We need a removable cover for the right rear of a robot's body, over its charger. It carries nothing but a hand or a tool.

Measure outward from the machine's centreline, aft from the hood's hinge line and down from the deck's top at 660 high. The body's side sheet has its outer face at 382.34 out, and the rear wall ends at 460 aft. A mast foot fills the middle: to 158 out, and to 190 between 340 and 410 aft. The hood ends 2 ahead of the hinge line.

M5 threads wait at 170 out, 130 and 285 aft; and in the side sheet, 20 down, 60 and 400 aft. A hood hinge lies on top, with M5 screws at 275 and 315 out, 22 aft. The cover must come off with the hood in place. A 30 mm socket must reach a jack at 216 out, 215 aft. Yearly need: 300.

One sheet with one fold covers the top and laps over the side. I take 2.66 mm S235, laser-cut, folded and powder-coated. It is stiff enough for a hand and needs no ribs.

The top runs from 159 to 385 out and from 2 to 460 aft, so it leaves 1 mm to the mast foot and a 4 mm seam to the hood. A notch clears the foot's wider part. The outer edge turns down 32 mm and takes the two side screws; two more hold the top. This edge lies dead on the side sheet. Two coats of powder take about 0.15 mm and the fold may stray by 0.3, or 0.45 in all, but round 5.5 mm holes in the top would let the deck shift by only 0.25, so they could miss their threads. These two holes are therefore slots 5.5 wide and 7 long, with their length across the machine, and give 1 mm either way. The coats under the top and the fold shift the side holes in height by as much, so these are slots of the same size, set upright.

Under the hinge the screw holes are slots, 7 wide and open to the front. With its own four screws out and the hinge screws slackened, the deck slides back 30 mm, until the notch meets the mast foot. The slots are then clear of the hinge screws, and only 3 mm of the deck is still under the hinge. Its rear is lifted over the foot, which stands 10 mm higher than the deck, and it comes out while the hood stays on. A 46 mm hole over the jack lets the socket through and can be closed with a standard rubber plug.

CAD program (CadQuery, mm):

```python
"""Right deck. x = 0 is the machine's centreline, and this side lies toward -x; y runs aft from the hinge line, and z up from the floor."""

import cadquery as cq

COVER = 2.66
BEND_R = {COVER: 3}
CLEAR = {5: 5.5}
HALF_W = 385
DECK_Z = 660
REAR_Y = 460
SEAM = 2
FORK_W = 160
FORK_Y = (-205, 320)
DECK_SCREW_X, DECK_SCREW_Y, DECK_SCREW_Z = 170, (130, 285), 640
DECK_SIDE_Y = (60, 400)
DECK_SLOT = 7  # length of the screw slots: 1 mm of shift either way, for two coats and the fold's scatter
HINGE_X = 295
HINGE_HOLES = [(-20, 22), (20, 22)]
JACK_GUIDE = 50
JACK_AT = (-216, FORK_Y[1] - (FORK_W + JACK_GUIDE) / 2)
JACK_HOLE = 46
MAST_BACK = 410
FOOT_HALF = 158
EAR_X = 190
EAR_Y = 340


def window(w, h, r, centres):
    """Upright cutters with round corners, from the floor to well above the deck."""
    return cq.Workplane("XY").pushPoints(centres).rect(w, h).extrude(2 * DECK_Z).edges("|Z").fillet(r)


def deck():
    # the folded sheet: a flat top with a skirt down its outer side
    part = (
        cq.Workplane("XZ", origin=(0, SEAM, 0))
        .polyline([
            (-HALF_W, DECK_Z - 32),
            (-HALF_W, DECK_Z),
            (-FOOT_HALF - 1, DECK_Z),
            (-FOOT_HALF - 1, DECK_Z - COVER),
            (-HALF_W + COVER, DECK_Z - COVER),
            (-HALF_W + COVER, DECK_Z - 32),
        ])
        .close()
        .extrude(SEAM - REAR_Y)
    )
    part = part.faces("<X").edges(">Z").fillet(BEND_R[COVER] + COVER)
    inside = (-HALF_W + COVER, (SEAM + REAR_Y) / 2, DECK_Z - COVER)
    part = part.edges(cq.selectors.NearestToPointSelector(inside)).fillet(BEND_R[COVER])

    # round the mast foot's ear
    part = part.cut(window(2 * EAR_X + 2, MAST_BACK - EAR_Y + 32, 4, [(0, (EAR_Y + MAST_BACK) / 2 - 14)]))

    # slots across the machine
    part = part.cut(window(DECK_SLOT, CLEAR[5], 2.5, [(-DECK_SCREW_X, y) for y in DECK_SCREW_Y]))

    # upright slots
    part = part.cut(
        cq.Workplane("YZ")
        .pushPoints([(y, DECK_SCREW_Z) for y in DECK_SIDE_Y])
        .rect(CLEAR[5], DECK_SLOT)
        .extrude(-2 * HALF_W)
        .edges("|X")
        .fillet(2.5)
    )

    # open slots: the deck slides out from under the slackened hinge
    for x, y in HINGE_HOLES:
        part = part.cut(window(7, 2 * y + 7, 3, [(-HINGE_X - x, 0)]))
    return part


result = deck().cut(
    cq.Workplane("XY").pushPoints([JACK_AT]).circle(JACK_HOLE / 2).extrude(2 * DECK_Z)
)
```
